This piece joins the robot's legs to its back and carries the lift. Datum: turning axis, y rearward, underside at z 1,000.

From below come two post heads centred at x ±292, y 160, each turned 15° outward, with four M10 screws at ±35 and ±78 mm; the screws reach 10 mm past the flange. A 50 mm cable way is needed at x ±284, y 160. On top stand two 60 mm square steel tubes at x ±120, y 270, and upright plates at x 316 to 324, y 150 to 330. Between the tubes sits a lift cylinder, held by four M8 screws from below on a 60 mm square at y 270. It pushes down with up to 5 kN. Two M8 buffers go at x ±180, y 110. Thin floor sheets need M6 at (±150, 62), (±146, 150), (±190, 402) and (0, 402).

Skins leave x ±385 back to y 270, narrowing to ±305 at y 430. 50 a year.

Everything meets on one level, so a single flat plate does the job. S235 is laser cut and welds to the tubes and side plates above.

The cylinder's 5 kN peak acts midway between posts 584 mm apart: 5,000 × 0.584 / 4 = 730 N·m. At the centre, 260 mm of width remains beside the window and one M6 hole. At 12 mm thick that gives 6,240 mm³ and 117 MPa, before counting any help from the frame above.

Twelve millimetres also takes the post screws' 10 mm of thread, so the M10 holes are tapped and need no nuts inside the closed torso. The buffer and floor-sheet holes are tapped too. The cylinder's screws pass through 9 mm clearance holes.

The plate is 756 mm wide and 376 mm deep, with its rear corners cut back to follow the skins. A 260 × 110 mm window lies ahead of the cylinder.

CAD program (FreeCAD, mm):

```python
"""Hip plate. Its underside lies on z = 0 here, which is z 1,000 in the machine."""

import FreeCAD as App
import Part
from FreeCAD import Vector

POST_X, POST_Y, SPLAY = 292, 160, 15
SIDES = (1, -1)


def leg(side):
    return App.Placement(Vector(side * POST_X, POST_Y, 0), App.Rotation(Vector(0, 0, 1), side * SPLAY))


def both(points):
    """Points of the left half, and their mirror images."""
    return [*points, *((-p[0], *p[1:]) for p in reversed(points) if p[0])]


def grid(a, b):
    return [(i * a / 2, j * b / 2) for i in SIDES for j in SIDES]


def outline(corners, thickness, radius):
    """A flat solid on z = 0 through corners (x, y), its upright edges rounded by radius."""
    points = [Vector(x, y, 0) for x, y in corners]
    solid = Part.Face(Part.makePolygon(points + points[:1])).extrude(Vector(0, 0, thickness))
    upright = [e for e in solid.Edges if e.BoundBox.ZLength > thickness / 2]
    return solid.makeFillet(radius, upright)


def window(x0, x1, y0, y1, thickness, radius=8):
    return outline([(x0, y0), (x1, y0), (x1, y1), (x0, y1)], thickness, radius)


def plate(shape, thickness, holes=(), windows=()):
    """A flat piece on z = 0. holes: (diameter, centres)."""
    cuts = list(windows)
    for diameter, centres in holes:
        for x, y in centres:
            cuts.append(Part.makeCylinder(diameter / 2, thickness, Vector(x, y, 0)))
    return shape.cut(cuts)


CLEAR = {3: 3.4, 4: 4.5, 5: 5.5, 6: 6.6, 8: 9, 10: 11, 12: 13.5}
GROMMETS = {"Hub grommet": (40, 5), "Rib grommet": (32, 6), "Post grommet": (32, 4), "Hip grommet": (50, 5), "Tray grommet": (50, 4), "Shoulder grommet": (30, 5), "Cannon grommet": (14, 5)}  # hole, depth
FLANGE_BOLTS = grid(70, 156)
POST_BOLTS = [tuple(leg(s).multVec(Vector(*p, 0)))[:2] for s in SIDES for p in FLANGE_BOLTS]
HIP_T, HIP_WAYS = 12, both([(POST_X - 8, POST_Y)])
SILL_SCREWS, FLOOR_SCREWS = both([(150, 62), (146, 150)]), both([(190, 402), (0, 402)])
SPINE_Y = 270
CYLINDER_SCREWS = grid(60, 60)
FRAME_X = 180
BUFFERS = both([(FRAME_X, 110)])

shape = outline(both([(250, 44), (378, 70), (378, 266), (326, 340), (250, 420)]), HIP_T, 12)

result = plate(shape, HIP_T, [(10, POST_BOLTS), (GROMMETS["Hip grommet"][0], HIP_WAYS), (8, BUFFERS), (6, SILL_SCREWS + FLOOR_SCREWS),
                            (CLEAR[8], [(a, SPINE_Y + b) for a, b in CYLINDER_SCREWS])], [window(-130, 130, 80, 190, HIP_T, 20)])
Part.show(result)
```
